Each wheel arm of our tracked vehicle has an oil damper with a coil spring round it. Please design the upper spring seat, which also sets the ride height.

The damper's body has an outside thread M28 x 1.5, 34 mm long. The spring is 42 mm outside and 30 inside, and bears on your part square to the damper's axis. It pushes with up to 2.2 kN at full bump. The hull's wall is 36 mm from that axis. The height is set once with the damper on the bench and must then stay put, through years of vibration, mud and washing. We need 2,000 a year.

A threaded ring does both jobs: turning it sets the height, and its face carries the spring. I turn it from 6061-T6 bar and leave it bare.

The outside is 44 mm. After a 0.5 mm chamfer the face is still 43 wide, so the 42 mm spring rests on it fully. The ring is 10 mm high, which gives about six turns of M28 x 1.5. Over roughly 440 mm² of thread in shear, 2.2 kN makes 5 MPa, so aluminium is ample.

The wall is 8 mm thick. A radial M4 hole through it, at half height, takes a set screw that locks the ring on the damper's thread.

A ring that was smooth outside would give a tool no hold. Even with the damper fully extended the spring pushes with about 0.3 kN, so at a friction of 0.15 turning the ring takes about 1.6 N m. That is over 70 N at the rim, too much for fingers on a 10 mm edge. So the ring has three blind holes for a 4 mm bar, 4.2 mm wide and 5 mm deep, at half height and at 90, 180 and 270 degrees from the set screw. Held 100 mm from the axis, the bar needs only 16 N. The holes stop 3 mm short of the thread.

The model, in CadQuery:

```python
"""Spring collar."""

import cadquery as cq

result = (
    cq.Workplane("XY")
    .circle(44 / 2)
    .circle(28 / 2)
    .extrude(10)
    .faces("<Z")
    .edges()
    .chamfer(0.5)
    .faces(">Z")
    .edges(cq.selectors.RadiusNthSelector(1))
    .chamfer(1)
    .faces(">Z")
    .edges(cq.selectors.RadiusNthSelector(0))
    .chamfer(0.5)
)

# Holes that go into the round face
result = result.cut(cq.Workplane("YZ", origin=(22, 0, 5)).circle(4 / 2).extrude(-10))

bar_hole = cq.Workplane("YZ", origin=(22, 0, 5)).circle(4.2 / 2).extrude(-5)  # for a 4 mm bar
for angle in (90, 180, 270):
    result = result.cut(bar_hole.rotate((0, 0, 0), (0, 0, 1), angle))
```
